Background: a pool robot scrubs with a roller in two halves. This part carries the rubber sleeve of one half and turns it. Datum: z = 0 at the sleeve's inner end, z outward.

- Sleeve: 138.5 long, bore 48.8, with four keyways 2.7 wide that reach 52.5 across; it is stretched on from the outer end.
- Inner bearing: a fixed steel pin, 8 mm, ending at z 17.5. Its support's face is at z -3.6.
- Outer drive: a gear's hexagon, 12 across flats, from z 148.6 to 127.5, narrowing by 0.6° a side. A 4.2 mm tapping screw passes through its end and reaches 13 mm further in.
- A fixed bush stands at z 148.7 and takes end thrust.
- 94 rpm, 1.75 N m when jammed.
- It must flood and drain quickly, as trapped air would lift the robot.
- 40,000 a year.

Trapped air rules out a closed tube. The core is an open skeleton instead: four lengthwise ribs, 2.6 mm thick, two of which narrow to 2.05 mm at their edges so that they leave the mould, and seven discs about 23 mm apart. The five inner ones carry the sleeve, the outer two hold its ends. Notches through the discs let water pass from end to end.

The ribs stand 1.2 mm proud of the 50 mm discs and key the sleeve. The two narrowed ones sit loose in their 2.7 mm keyways, so a jam falls first on the other two: 1,750 / 25 / 2 = 35 N on each, spread over its length. On a flank of 138.5 by 1.2 mm that is 0.21 MPa, which the rubber bears. The inner disc is 54 mm wide and stops the sleeve; the outer, at 51.5 mm, lets it be stretched over.

The inner hub has a blind bore of 8.65 mm, 1 mm deeper than the pin, so the pin can't wander in. The outer hub has the hexagon's socket, the screw's pilot and a 25 mm collar that runs against the bush with 0.3 mm play.

Acetal runs wet on steel and HDPE. The mould parts along the axis, with a slide at each end for the bores.

The part in CadQuery (millimetres):

```python
"""Brush core. Four ribs key the sleeve and discs carry it; notches let it flood and drain. z = 0 at the sleeve's inner end."""

from math import cos, radians, tan
import cadquery as cq

WALL = 3
DRAFT, FINE = 1, 0.6  # degrees: on walls; on ribs, bosses and bores
LEAD_IN = 0.5  # chamfer on shafts, spigots and bores
SIDES = (-1, 1)  # toward -x, toward +x
PILOT = {2.9: 2.3, 3.5: 2.8, 4.2: 3.3}  # pilot holes for the tapping screws, by the screw's diameter
BRUSH_Y = (7.5, 146)  # the sleeve's ends; every Y here is measured from the robot's middle, 7.5 before z = 0
CORE_D, CORE_RIB, CORE_KEY, CORE_BAYS, CORE_END_Y, BRUSH_PIN_L = 50, 2.6, 1.2, 6, 155.9, 50
HEX, HEX_Y = 12, 135  # a brush gear's hexagon, and its end in the brush
SHAFT_D = 8


def slope(angle):
    return tan(radians(angle))


UP = (0, 0, 1)
DOWN = (0, 0, -1)


def post(at, way, d, length, draft=FINE):
    """A round boss or core pin: d across where it starts, narrowing by the draft along its way."""
    cone = cq.Solid.makeCone(d / 2, d / 2 - length * slope(draft), length, cq.Vector(*at), cq.Vector(*way))
    return cq.Workplane(obj=cone)


def pilot(at, way, screw, length):
    """The cored hole for a tapping screw."""
    return post(at, way, PILOT[screw] + 0.15, length)


def lead_in(at, way, d):
    """The chamfer at the mouth of a bore that runs that way."""
    return post(at, way, d + 2 * LEAD_IN, LEAD_IN + 0.2, 45)


def drive_hexagon(zero_y, more=0):
    """The brush gear's end, or its socket in the brush; z = 0 at zero_y."""
    depth = CORE_END_Y + 0.2 - HEX_Y
    flats = HEX + more
    return (
        cq.Workplane("XY", origin=(0, 0, CORE_END_Y + 0.2 - zero_y))
        .polygon(6, flats / cos(radians(30)))
        .workplane(offset=-depth)
        .polygon(6, (flats - 2 * depth * slope(FINE)) / cos(radians(30)))
        .loft(ruled=True)
    )


CORE_NOSE = CORE_RIB + 0.7  # how far the inner hub stands before the sleeve

length, reach, floor, end = BRUSH_Y[1] - BRUSH_Y[0], CORE_D / 2 + CORE_KEY, HEX_Y - BRUSH_Y[0], CORE_END_Y - BRUSH_Y[0]
thin = CORE_RIB / 2 - CORE_D * slope(FINE)
wedge = (
    cq.Workplane("YZ")
    .polyline([(-CORE_D, -thin), (0, -CORE_RIB / 2), (CORE_D, -thin), (CORE_D, thin), (0, CORE_RIB / 2), (-CORE_D, thin)])
    .close()
    .extrude(CORE_D, both=True)
)
discs = [(-CORE_RIB / 2, CORE_D + 4), *((length * k / CORE_BAYS, CORE_D) for k in range(1, CORE_BAYS)), (length + CORE_RIB / 2, CORE_D + 1.5)]

core = cq.Workplane("XY")
for z, d in discs:
    disc = cq.Workplane("XY").circle(d / 2).extrude(WALL, both=True).intersect(wedge)
    core = core.add(disc.translate((0, 0, z)))
core = core.combine()

# notches
wide = 3 + CORE_D / 2 * slope(DRAFT)
notch = (
    cq.Workplane("XY")
    .polyline([(-3, 13), (3, 13), (wide, 13 + CORE_D / 2), (-wide, 13 + CORE_D / 2)])
    .close()
    .extrude(2 * length, both=True)
)
for s in SIDES:
    side = notch.translate((s * 12, 0, 0))
    core = core.cut(side).cut(side.mirror("XZ"))

# ribs
less = reach * slope(FINE)
rib = (
    cq.Workplane("XZ", origin=(0, 0, length / 2))
    .rect(CORE_RIB, length + 1.5)
    .workplane(offset=-reach)
    .rect(CORE_RIB - 2 * less, length + 1.5 - 2 * less)
    .loft(ruled=True)
)
core = (
    core.union(cq.Workplane("XY").box(2 * reach, CORE_RIB, length, centered=(True, True, False)))
    .union(rib)
    .union(rib.mirror("XZ"))
)

# hubs
inner_hub = (
    cq.Workplane("XZ")
    .polyline([(0, -CORE_NOSE), (7, -CORE_NOSE), (7, 20.5), (0, 21.5)])
    .close()
    .revolve(360, (0, 0, 0), (0, 1, 0))
)
outer_hub = (
    cq.Workplane("XZ")
    .polyline([(0, floor - 18), (4.3, floor - 17), (4.3, floor - 3.5), (9, floor - 2.5), (9, end - 2.8), (12.5, end - 2.4), (12.5, end), (0, end)])  # its collar bears on the bush in the chassis wall
    .close()
    .revolve(360, (0, 0, 0), (0, 1, 0))
)
core = core.union(inner_hub).union(outer_hub)

# For the centre support's pin, blind so that it can't wander; for the gear's hexagon and its screw.
core = (
    core.cut(post((0, 0, -CORE_NOSE), UP, SHAFT_D + 0.65, BRUSH_PIN_L / 2 + 1 - BRUSH_Y[0] + CORE_NOSE, 0.5))
    .cut(lead_in((0, 0, -CORE_NOSE), UP, SHAFT_D + 0.65))
    .cut(drive_hexagon(BRUSH_Y[0], 0.2))
    .cut(pilot((0, 0, floor), DOWN, 4.2, 15))
    .cut(lead_in((0, 0, end), DOWN, HEX + 1))
)

result = core
```
